The suction pads of our carton lifter turn on a double-row ball bearing, 52 mm outside and 20.6 high, which sits flush in the underside of an aluminium block. Something has to keep its outer ring from being pulled out downwards. The carton and pads hang on it with 450 N.

Measure from the block's underside, on the bearing's axis. The block is 66 mm wide there, and has four M4 threads, 10 deep, on a 52 mm square. The inner ring, 36 across, turns, as does a 30 mm collar below it. A turning flange of 56 diameter lies 4 mm under the block, and a beam 12 mm under it. Hands and cartons come near, and the air may be damp. One per machine, 60 a year.

Only 4 mm is free above the turning flange, so this is a flat plate: 3 mm thick, which leaves 1 mm of air.

A 44 mm hole covers the outer ring by 4 mm all round, and stays 4 mm clear of the inner one. Four 4.5 mm holes match the threads. The screw heads stand 37 mm from the axis, outside the flange, so they may hang lower than the plate.

Each screw carries 450 / 4 = 113 N, about 13 mm from where the ring presses on the plate. On a strip 20 wide and 3 thick that is 1,460 / 30 = 49 MPa, which 304 takes easily. Stainless needs no paint, which would chip under the ring.

The outline is 64 square with 6 mm corners, a millimetre inside the block on each side. It is laser-cut, and tumbled to take off the burr.

CAD program (CadQuery, mm):

```python
"""Bearing retainer."""

import cadquery as cq

SWIVEL_RELIEF = (44, 24)
VALVE_W = 66
RETAINER_T, RETAINER_SCREWS = 3, 52
CLEAR = {4: 4.5, 5: 5.5, 6: 6.6, 8: 9, 10: 11, 12: 13.5, 16: 18}


result = (
    cq.Workplane("XY")
    .box(VALVE_W - 2, VALVE_W - 2, RETAINER_T, centered=(True, True, False))
    .translate((0, 0, -RETAINER_T))
    .edges("|Z")
    .fillet(6)
    .cut(cq.Workplane("XY").circle(SWIVEL_RELIEF[0] / 2).extrude(-RETAINER_T))
    .cut(
        cq.Workplane("XY")
        .rarray(RETAINER_SCREWS, RETAINER_SCREWS, 2, 2)
        .circle(CLEAR[4] / 2)
        .extrude(-RETAINER_T)
    )
)
```
